Eight upright spray tubes stand in a circle round a bearing column, and this piece holds their upper ends. From the column's axis, the tubes are centred at 80 mm, evenly spaced, each 20 mm square with a 3 mm wall. They are welded at the foot and end level, open, 923 mm higher up. There the column is 110 mm in diameter. Rotating braces pass at a radius of 122 mm. The tubes carry water or nitrogen at 4 bar, and a hand changing nozzles may push one with 50 N. Water reaches 60 °C, with surfactant. The yearly need is 30.

Left free, a tube pushed with 50 N at its top would bend about 7 mm. The tubes also need closing. One flat ring does both jobs: it lies on all eight ends and is welded to them and to the column.

Its bore is 110.4 mm, an easy slip over the column. The tubes' outer corners reach about 90 mm from the axis, so an outside diameter of 190 mm leaves nearly 5 mm of ledge for the weld, and 27 mm to the rotating braces.

Inside each tube, 4 bar acts on 14 x 14 mm and lifts with 78 N, which 4 mm plate hardly notices. I choose 316L to match the tubes, and laser cutting, because the part is only two circles in a sheet.

The part in build123d (millimetres):

```python
"""Manifold stay."""

from build123d import *

INNER_TUBE = 20
INNER_R = 80
HOUSING_D = 110
CUT = Mode.SUBTRACT
MIDDLE = ((0, 0),)


def holes(d, points=MIDDLE):
    with Locations(*points):
        Circle(d / 2, mode=CUT)


d = 2 * INNER_R + INNER_TUBE + 10
bore = HOUSING_D + 0.4
t = 4
hole = 0
points = ()

with BuildPart() as part:
    with BuildSketch():
        Circle(d / 2)
        holes(bore)
        if hole:
            holes(hole, points)
    extrude(amount=t)

result = part.part
```
